- Holds two M12 inductive switches that report the ends of a lift's stroke.
- Datum: the middle of the stroke, on the chassis pads.
- Target: the round steel head of a pin, 32 mm across. It travels 36 mm to each side and is 24 mm above the pads at both ends. Each switch should see the head's rim reach its axis 4 mm before the end.
- The head's face passes 20.5 mm from the bracket's mounting plane; the switches have 4 mm of range and are 45 mm long.
- Two M5 threads in the pads, 13 mm behind that plane, 28 mm apart.
- The switches weigh 25 g each and are set by nuts 18 mm across flats. Some vibration from driving.
- 2,000 a year.

The positions follow from the pin. At the end of travel its rim stands 36 + 16 = 52 mm from the middle; 4 mm earlier it is at 48. So the two holes lie 48 mm each side of the middle and 24 mm up. At 12.4 mm they let an M12 switch slide through, and its two nuts set the sensing gap.

With so little weight to hold, one angle of 3 mm aluminium sheet does, cut flat and bent once. The upright is 122 mm wide and 38 high. From each hole's centre that leaves 13 mm to the side and 14 above, more than the 10.4 mm that a nut's corner needs. Below, the nut stays clear of the bend.

The foot runs the full width, which keeps the ends from shaking, and reaches 24 mm back over the two screws. One bracket for both switches fixes their distance in the cutting, so only the gap remains to be set.

The model, in FreeCAD:

```python
"""Switch bracket."""

import math

import FreeCAD as App
import Part
from FreeCAD import Vector

SIDES = (-1, 1)


def polar(radius, angle):
    return radius * math.cos(math.radians(angle)), radius * math.sin(math.radians(angle))


PAD_Z = 44
STROKE = 60
LIFT_ARM = 50
PUSH_ARM = 60
CRANK_SWING = math.degrees(math.asin(STROKE / 2 / LIFT_ARM))
SHAFT_Z = 116
PIN_HEAD = (32, 4)
TOE = polar(PUSH_ARM, -90 - CRANK_SWING)
SCREW_AXIS_Z = SHAFT_Z + TOE[1]
SHEET_T = 3
SWITCH_FEET, SWITCH_REACH = [(13, -14), (13, 14)], PIN_HEAD[0] / 2 - 4 - TOE[0]  # each lift switch sees the rim of the nut pin's head 4 mm before the stop


def angle_bracket(t, foot, width, height):
    """An upright at x = 0 and a foot toward +x, bent at an inside radius of t."""
    def point(x, z):
        return Vector(x, -width / 2, z)

    def bend(radius):
        mid = 2 * t - radius * math.sqrt(0.5)
        return Part.Arc(point(2 * t - radius, 2 * t), point(mid, mid), point(2 * t, 2 * t - radius)).toShape()

    profile = Part.Wire([
        Part.makeLine(point(0, height), point(0, 2 * t)),
        bend(2 * t),
        Part.makeLine(point(2 * t, 0), point(foot, 0)),
        Part.makeLine(point(foot, 0), point(foot, t)),
        Part.makeLine(point(foot, t), point(2 * t, t)),
        bend(t),
        Part.makeLine(point(t, 2 * t), point(t, height)),
        Part.makeLine(point(t, height), point(0, height)),
    ])
    bracket = Part.Face(profile).extrude(Vector(0, width, 0))

    # the short edges at the free ends are the sheet's corners
    corners = [e for e in bracket.Edges if abs(e.Length - t) < 1e-4]
    bracket = bracket.makeFillet(5, [e for e in corners if abs(e.CenterOfMass.z - height) < 1e-4])
    corners = [e for e in bracket.Edges if abs(e.Length - t) < 1e-4]
    return bracket.makeFillet(3, [e for e in corners if abs(e.CenterOfMass.x - foot) < 1e-4])


width = 2 * SWITCH_REACH + 26
height = SCREW_AXIS_Z + 14 - PAD_Z
foot = 24
feet = SWITCH_FEET
openings = [(12.4, [(s * SWITCH_REACH, SCREW_AXIS_Z) for s in SIDES])]

bracket = angle_bracket(SHEET_T, foot, width, height)
holes = [Part.makeCylinder(5.5 / 2, SHEET_T, Vector(x, y, 0)) for x, y in feet]
for d, points in openings:
    holes += [Part.makeCylinder(d / 2, SHEET_T, Vector(0, y, z - PAD_Z), Vector(1, 0, 0)) for y, z in points]

result = bracket.cut(holes)
Part.show(result)
```
